Closes the rear of a small wooden desk robot and carries a circuit board. Origin: the case's axis on the board's rear face; x right, y up from behind, z outward, in mm.

- Case: 42 square, corners R1.5; rear edge at z 4, opening 38.2 square. M2 threads at ±(15.6, 15.6), from z 3.
- Board, 1 thick: 2 x 5 tapping screws at (±8.5, −14.7) and (−4, 14).
- USB-C socket (0, −14.7): 8.94 x 3.16, mouth at z 6.5, not to be sunk.
- Switch (−12.5, 11.5): 8.5 x 3.7 x 3.5 high; lever 1.5 wide, sweeps 4 along x, tip at z 7.5.
- Microphone (4.5, 10.5): rubber ring 9 across, to be held at 3.2 high.
- Charge lamp behind (0, 0).
- Loads: 50 N thumb at y 10.5; 30 N on the plug, either way.
- Indoors; ten a year.

The socket's mouth at z 6.5 limits the outside, so one piece of 6 mm birch plywood does it all, with the mouth 0.5 mm proud. It is routed from both sides.

A 2 mm plate lies on the case's edge. A 1 mm spigot, 37.8 mm square, centres it with 0.2 mm a side. Three bosses, 6 mm across and 3 mm high, reach the board. Their 1.4 mm pilots are 4.5 mm deep and stop 1.5 mm short of the outside. Pulling the plug out presses the board on the two nearest bosses, with 15 N on each: 0.6 MPa. Pushing it in draws the board off them, with 15 N on each of their screws. Of the 4 mm of screw in the wood, 2.4 mm is full thread: 15 N / 15 mm² = 1 MPa of shear, and the boss's root sees 0.6 MPa of pull across the plies. Birch plywood bears both.

A pocket takes the switch and leaves 2.2 mm of wood, so the lever stands 1.5 mm out. The ring's seat is cut to z 3.2, with a 2 mm sound hole.

Under the thumb, the 16.8 mm of full 3 mm section at that height sees 333 N·mm / 25 mm³ = 13 MPa, low for birch plywood.

CAD program (CadQuery, mm):

```python
"""Back cover. The bosses' faces lie on z = 0 and the outside at z = COVER_T."""

import cadquery as cq

SIDE = 42  # width and height
CORNER_R = 1.5
LEAD_IN = 0.3
SEAT = 38.2  # the case's opening
COVER_T = 6
PLATE_T = 2
COVER_EDGE_R = 1
SPIGOT_H, SPIGOT_R, SPIGOT_PLAY = 1, 1, 0.4
SPIGOT = SEAT - SPIGOT_PLAY
BOSS_D = 6
BOSS_H = COVER_T - PLATE_T - SPIGOT_H
SWITCH_AT = (12.5, 11.5)
POCKET_L, POCKET_W, POCKET_H, POCKET_R = 10.5, 4.5, 3.8, 1.5  # round the switch
SLOT_L, SLOT_W = 7, 3
MIC_AT = (-4.5, 10.5)
MIC_SEAT_D, MIC_SEAT_H = 10.5, 3.2  # squeezes the sleeve by a fifth
SOUND_HOLE_D = 2  # the charge lamp's hole is the same
LAMP_AT = (0, 0)
USB_AT = (0, -14.7)
PORT_L, PORT_W = 9.6, 3.9  # round the charging socket
COUNTERSINK_D = 4.6
BLOCK_W = 7
BLOCK_AT = (SEAT - BLOCK_W) / 2
SCREW_HOLE_D = 2.2
PILOT_D, PILOT_L = 1.4, 4.5
USB_SCREW_PITCH = 17  # a screw on each side of the charging socket
TOP_SCREW_AT = (4, 14)  # between microphone and switch
COVER_SCREWS = [(-BLOCK_AT, BLOCK_AT), (BLOCK_AT, -BLOCK_AT)]
BACK_SCREWS = [(USB_AT[0] - USB_SCREW_PITCH / 2, USB_AT[1]), (USB_AT[0] + USB_SCREW_PITCH / 2, USB_AT[1]), TOP_SCREW_AT]


def from_behind(*places):
    """Mirrors x: the places above are as seen from the robot's front, and the cover is drawn as seen from behind."""
    return [(-x, y) for x, y in places]


spigot = (
    cq.Workplane("XY")
    .workplane(offset=BOSS_H)
    .rect(SPIGOT, SPIGOT)
    .extrude(SPIGOT_H)
    .edges("|Z")
    .fillet(SPIGOT_R)
    .faces("<Z")
    .edges()
    .chamfer(LEAD_IN)
)
plate = (
    cq.Workplane("XY")
    .workplane(offset=COVER_T - PLATE_T)
    .rect(SIDE, SIDE)
    .extrude(PLATE_T)
    .edges("|Z")
    .fillet(CORNER_R)
    .faces(">Z")
    .edges()
    .fillet(COVER_EDGE_R)
)
cover = plate.union(spigot)

# seat of the microphone sleeve
cover = cover.cut(cq.Workplane("XY").pushPoints(from_behind(MIC_AT)).circle(MIC_SEAT_D / 2).extrude(MIC_SEAT_H))

# pocket of the switch
cover = cover.cut(
    cq.Workplane("XY")
    .pushPoints(from_behind(SWITCH_AT))
    .rect(POCKET_L, POCKET_W)
    .extrude(POCKET_H)
    .edges("|Z")
    .fillet(POCKET_R)
)

# lever slot, charging port, sound hole and lamp hole
cover = (
    cover.cut(cq.Workplane("XY").pushPoints(from_behind(SWITCH_AT)).slot2D(SLOT_L, SLOT_W).extrude(COVER_T))
    .cut(cq.Workplane("XY").pushPoints(from_behind(USB_AT)).slot2D(PORT_L, PORT_W).extrude(COVER_T))
    .cut(cq.Workplane("XY").pushPoints(from_behind(MIC_AT, LAMP_AT)).circle(SOUND_HOLE_D / 2).extrude(COVER_T))
)

# the port's mouth
port_x, port_y = from_behind(USB_AT)[0]
cover = cover.edges(
    cq.selectors.BoxSelector(
        (port_x - PORT_L, port_y - PORT_W, COVER_T - 0.1),
        (port_x + PORT_L, port_y + PORT_W, COVER_T + 0.1),
    )
).chamfer(LEAD_IN)

back_screws = cq.Workplane("XY").pushPoints(from_behind(*BACK_SCREWS))
cover = cover.union(back_screws.circle(BOSS_D / 2).extrude(BOSS_H))
cover = cover.cut(cq.Workplane("XY").pushPoints(from_behind(*BACK_SCREWS)).circle(PILOT_D / 2).extrude(PILOT_L))

cover = (
    cover.copyWorkplane(cq.Workplane("XY", origin=(0, 0, COVER_T)))
    .pushPoints(from_behind(*COVER_SCREWS))
    .cskHole(SCREW_HOLE_D, COUNTERSINK_D, 90)
)

result = cover
```
